A gearhead with its motor stands upright on a robot arm's deck and drives a belt below it. Design the plate between gearhead and deck; it must slide to tension the belt. Take the gearhead's axis and the deck as datum, with the belt running forward.
- Gearhead, above: flange 86 across, pilot 64 across and 7 long, eight M4 threads on 79, 7 deep, the first at 22.5°. Its output, 40 across, passes down through the plate to a pulley, 60 across, that ends 0.5 mm below deck level.
- Deck: M5 threads at ±20 along, ±46 across. Between them it is open, 81 wide, and the belt's top edge runs 5 mm below deck level.
- Two fixed lugs at ±46 across, front faces 46 behind the axis, take M4 tension screws 4 mm above the deck.
- Side walls stand 53.7 from the middle.

At peak, the belt's two runs differ by 1,260 N. Dry indoor use, 500 a year.

The plate has to slide, stay flat and hold the gearhead square, so it is milled from 6061 flat bar: 102 wide, 84 long and 8 thick. The thickness takes the 7 mm pilot in full.

Four slots, 5.5 wide, give 3 mm of travel each way; moving the plate 3 mm back takes up nearly 6 mm of belt. The M5 screws clamp it once the belt is tight. Two M4 threads in the rear edge take the tension screws. They are 12 mm deep and their holes stop about 2 mm short of the slots.

The gearhead's screws come from below. Their heads are sunk 4.4 mm and stay within the plate; proud heads would slide along only 0.5 mm from the sides of the deck's opening. The 3.6 mm of plate above each head lets an M4 x 10 screw use 6.4 of the 7 mm thread. The edge threads are drilled in a jig.

The model, in CadQuery:

```python
"""J4 motor plate."""

import cadquery as cq

PITCH = {3: 0.5, 4: 0.7, 5: 0.8, 6: 1}
CLEAR = {3: 3.4, 4: 4.5, 5: 5.5, 6: 6.6}
COUNTERBORE = {4: 7.6, 5: 9.5}
LEAD_IN = 0.5


def grid(xs, y):
    """Places in pairs, to both sides of the x axis."""
    return [(x, side * y) for x in xs for side in (1, -1)]


GEARHEAD_PILOT = 64
PLATE_T, PLATE_W, PLATE_REAR, PLATE_FRONT, PLATE_CORNER, PLATE_SINK = 8, 102, -42, 42, 3, 4.4
RAIL_Y, SLOT_TRAVEL, TENSION_THREAD = 46, 6, 12
PLATE_SLOTS = grid((-20, 20), RAIL_Y)
TENSION_SCREWS = [(-RAIL_Y, 0), (RAIL_Y, 0)]


def tap(face, places, m, depth):
    """Blind threads, drilled three pitches deeper."""
    return face.pushPoints(places).cboreHole(m - PITCH[m], m, depth, depth + 3 * PITCH[m])


def motor_plate(pilot):
    """Slides on its slots, drawn back by two screws in its rear edge"""
    plate = (
        cq.Workplane("XY", origin=((PLATE_REAR + PLATE_FRONT) / 2, 0, 0))
        .box(PLATE_FRONT - PLATE_REAR, PLATE_W, PLATE_T, centered=(True, True, False))
        .edges("|Z")
        .fillet(PLATE_CORNER)
        # A seat with its lead-in.
        .faces(">Z")
        .workplane(origin=(0, 0, PLATE_T))
        .hole(pilot)
        .faces(">Z")
        .edges(cq.selectors.RadiusNthSelector(-1))
        .chamfer(LEAD_IN)
        .faces(">Z")
        .workplane(origin=(0, 0, PLATE_T))
        .pushPoints(PLATE_SLOTS)
        .slot2D(SLOT_TRAVEL + CLEAR[5], CLEAR[5])
        .cutThruAll()
    )
    rear_edge = plate.faces("<X").workplane(origin=(PLATE_REAR, 0, PLATE_T / 2))
    return tap(rear_edge, TENSION_SCREWS, 4, TENSION_THREAD)


plate = (
    motor_plate(GEARHEAD_PILOT)
    .faces("<Z")
    .workplane(origin=(0, 0, 0))
    .polarArray(79 / 2, 22.5, 360, 8)
    .cboreHole(CLEAR[4], COUNTERBORE[4], PLATE_SINK)
)

result = plate
```
